A 24 V fan cable enters an inverter's metal housing through a grommet in the floor, directly behind a power board. Keep its loose cores away from the board's live pins.

Datum: the grommet's centre, on the inside of the floor; x points to the side wall.
- The grommet is 13.6 in diameter at the floor and stands 2 mm high.
- Four cores, 1.4 mm each, turn here toward +x and leave in a sleeve of about 4.2 mm.
- Pin tips end 8 mm above the floor. The nearest, at mains voltage, is at (8, −3.5).
- The floor is painted aluminium and must get no new hole.
- The guard goes in after the cable and before the board, and must stay put in transport shocks of 10 g.
- Plan for 30,000 a year.

With only 8 mm under the pins, the guard has to be a low, thin hood. I mould it in PC-ABS V0, which insulates and resists flame, with 1.2 mm walls.

It is 7.5 high, so 0.5 remains below the pin tips. Inside there is 6.3, enough for the 4.2 sleeve. The hood is 15.6 wide inside at the floor, 1 mm clear of the grommet on each side.

Three sides are closed. The fourth opens at x = 21, about 12 mm past the edge of the pin that stands over the hood, so the cores are covered where they turn and pass beneath it.

Screws would pierce the floor, so the guard is glued. A flange 4 mm wide runs round the closed sides. With the hood's walls it gives roughly 34 × 26 − 28.8 × 15.6 = 435 mm² of bond, ample for so light a part.

The hood's sides and open end lean 3 degrees, because cavity and core shut on each other along that end.

The part in CadQuery (millimetres):

```python
"""Lead guard. Stuck to the tub's floor, z = 0; it keeps the fan cable's cores from the pins behind the power board"""

import math
import cadquery as cq

SHUT_OFF = 3


def slope(degrees):
    return math.tan(math.radians(degrees))


LEAD_GUARD, GUARD_T, GUARD_FOOT = (18, 21, 7.5), 1.2, 4  # width, reach from the grommet, and height


def rounded(w, h, r):
    return cq.Sketch().rect(w, h).vertices().fillet(r)


def pocket(w, h, r, depth, blend, draft):
    """A drafted block whose far edges are rounded."""
    return (
        cq.Workplane("XY")
        .placeSketch(rounded(w, h, r))
        .extrude(depth, taper=draft)
        .faces(">Z")
        .edges()
        .fillet(blend)
    )


def guard_hood(inset):
    """Over the grommet and along +x."""
    w, reach, height = LEAD_GUARD
    hood = pocket(2 * (reach - inset) + w, w - 2 * inset, 4 - inset, height - inset, 2.2 - inset, SHUT_OFF)
    return hood.translate((reach, 0, 0))


w, reach, height = LEAD_GUARD
x0, x1 = -w / 2 - GUARD_FOOT, 2 * reach + w

foot = (
    cq.Workplane("XY", origin=((x0 + x1) / 2, 0, 0))
    .placeSketch(rounded(x1 - x0, w + 2 * GUARD_FOOT, 3))
    .extrude(GUARD_T)
)

# The corner where the hood meets its foot
joint = cq.selectors.BoxSelector(
    (-w / 2 - 1, -w / 2 - 1, GUARD_T - 0.1),
    (2 * reach + w / 2 + 1, w / 2 + 1, GUARD_T + 0.1),
    boundingbox=True,
)

# The open end leans back by 3 degrees
keep = (
    cq.Workplane("XZ")
    .polyline([
        (x0 - 5, -height),
        (reach + height * slope(3), -height),
        (reach - 2 * height * slope(3), 2 * height),
        (x0 - 5, 2 * height),
    ])
    .close()
    .extrude(2 * w, both=True)
)

result = (
    guard_hood(0)
    .union(foot)
    .edges(joint)
    .fillet(GUARD_T / 2)
    .cut(guard_hood(GUARD_T))
    .intersect(keep)
)
```
